A drone's propeller has two folding blades, held between a pair of identical carriers, one above and one below the blade roots. Design the carrier.

- The lower carrier centres on a 7.9 mm pilot on the rotor's axis.
- Four M3 screws on a 20 mm circle, at 45 degrees to the blades' line, clamp it to the motor and to a round spacer 26 mm across.
- Each blade turns on a steel bush, 9.9 mm across, which an M6 bolt clamps between the two carriers, 30 mm from the axis, one on each side. The blade's root has an 11 mm radius about that bolt, with friction washers 20 mm across.
- At 4,400 rpm a blade pulls with 2.7 kN, shared by the pair. With the bending from lift, the lower carrier takes up to 2.9 kN outward at each bolt.
- The blades must swing at least 90 degrees each way.
- Rain, spray and dust.
- 3,600 a year, for 300 machines.

A flat plate does this job: the main load lies in its plane and all its interfaces are holes. It is laser cut from 3.04 mm 7075-T6 sheet, chosen for its strength, and anodised. Because the plate is symmetrical, the same piece serves above and below.

The ends have an 11 mm radius about the bolts, matching the blade roots, so they cover the washers fully. The weakest section is across a bolt hole: (22 - 6.2) x 3.04 = 48 mm², so 2.9 kN gives about 60 MPa. That is low for this alloy, and leaves room for the stress peak at the hole's edge and for repeated starts.

In the middle the plate widens to 27 mm, which covers the spacer and makes up for the 8.2 mm pilot hole and four 3.4 mm screw holes. Fillets of 10 mm lead from the arms into this disc, without a sharp corner where a crack could start.

CAD program (CadQuery, mm):

```python
"""Yoke."""

import cadquery as cq

CLEAR = {3: 3.4, 4: 4.5, 5: 5.5, 6: 6.6}
PILOT_D = 8
PROP_PCD, PIVOT_R, YOKE_T, YOKE_END_R, POST_D = 20, 30, 3.04, 11, 26
BLADE_BOLT = 6  # class 10.9, from above; it clamps a steel bush, on which the blade turns and pulls 2.7 kN at 4400 rpm

shape = (
    cq.Workplane("XY")
    .slot2D(2 * PIVOT_R + 2 * YOKE_END_R, 2 * YOKE_END_R)
    .extrude(YOKE_T)
    .union(cq.Workplane("XY").circle(POST_D / 2 + 0.5).extrude(YOKE_T))
    .edges("|Z")
    .filter(lambda e: abs(e.Center().x) < PIVOT_R - 1)
    .fillet(10)
)

result = (
    shape.faces(">Z")
    .workplane(origin=(0, 0, 0))
    .polarArray(PROP_PCD / 2, 45, 360, 4)
    .hole(CLEAR[3])
    .pushPoints([(0, 0)])
    .hole(PILOT_D + 0.2)
    .pushPoints([(s * PIVOT_R, 0) for s in (1, -1)])
    .hole(BLADE_BOLT + 0.2)
)
```
